Levelling rods keep a robot's gripper upright. Each rod end turns on a stud that stands out from a steel plate, and this is that stud.

- The plate is 12.7 mm thick with a reamed 25 mm hole. Its face toward the rod is the datum.
- The rod's eye lies from 4 to 32 mm off that face and holds two ball bearings, 25 mm bore and 12 wide, with a loose spacer between them. Another spacer, 25.2 mm inside and 31.5 outside, fills the 4 mm to the plate.
- The stud must clamp the bearings' inner rings against the plate.
- On the plate's far side a steel lid, 36 mm across and 8 thick, bridges the hole. It takes a countersunk M10 x 30 screw.
- Load: up to 6 kN across the stud, at the eye's middle, reversing.
- The stud is put in together with its rod, from the eye's side. An arm member there leaves only 42.4 mm from the plate's face.
- 180 a year.

The tight spot is the assembly: the whole stud has to fit into 42.4 mm before it can slide into its hole. So it is 41 mm long in all, with a head only 2 mm thick and a spigot that enters the plate by just 7 mm.

An M10 screw from the plate's far side pulls it tight, into a thread 23 mm deep. With 25 kN of preload the 31.5 mm spacer stays shut up to about 160 N m, and the rod's 6 kN on an 18 mm lever makes 108.

The journal is 25 mm for the bearings. Where it meets the plate it is hollow from the thread, and the stress is 108,000 / 1,495 = 72 MPa. I turn it from 42CrMo4 bar, which leaves a wide margin for reversing loads at the thread. The 32 mm head covers the inner ring and no more.

CAD program (FreeCAD, mm):

```python
"""Rod stud, along z: the plate's face is at z = 125, and the rod lies below it."""

import FreeCAD as App
import Part
from FreeCAD import Vector

PITCH = {3: 0.5, 4: 0.7, 5: 0.8, 6: 1, 8: 1.25, 10: 1.5, 12: 1.75, 16: 2}
LEAD_IN = 0.5
ROD_X = 107
EYE_WIDE = 28
ROD_BEARING, STUD_HEAD, STUD_SPIGOT = (25, 47, 12), 32, 7  # the spigot is short enough to go in beside the arm member
BRACKET_X = 125


def half_section(points, lead_in=LEAD_IN):
    """The section of a turned piece from points (diameter, z), anticlockwise; its outside corners are chamfered."""
    points = [Vector(d / 2, 0, z) for d, z in points]
    outline = []
    for before, here, after in zip(points[-1:] + points, points, points[1:] + points[:1]):
        came, goes = (here - before).normalize(), (after - here).normalize()
        outline += [here - came * lead_in, here + goes * lead_in] if lead_in and here.x and came.cross(goes).y < -0.9 else [here]
    return Part.Face(Part.makePolygon(outline + outline[:1]))


def drilled(part, place, diameter, depth):
    return part.cut(Part.makeCylinder(diameter / 2, depth, place, Vector(0, 0, -1)))


def tapped(part, place, size, depth):
    """Blind threads, drilled three pitches deeper."""
    part = drilled(part, place, size, depth)
    return drilled(part, place, round(size - PITCH[size] + 0.01, 1), depth + 3 * PITCH[size])


def make_rod_stud():
    start, end, journal = ROD_X - EYE_WIDE / 2, BRACKET_X + STUD_SPIGOT, ROD_BEARING[0]
    section = half_section([(0, start - 2), (STUD_HEAD, start - 2), (STUD_HEAD, start), (journal, start), (journal, end), (0, end)])
    part = section.revolve(Vector(0, 0, 0), Vector(0, 0, 1), 360)
    return tapped(part, Vector(0, 0, end), 10, 23)


result = make_rod_stud()
Part.show(result)
```
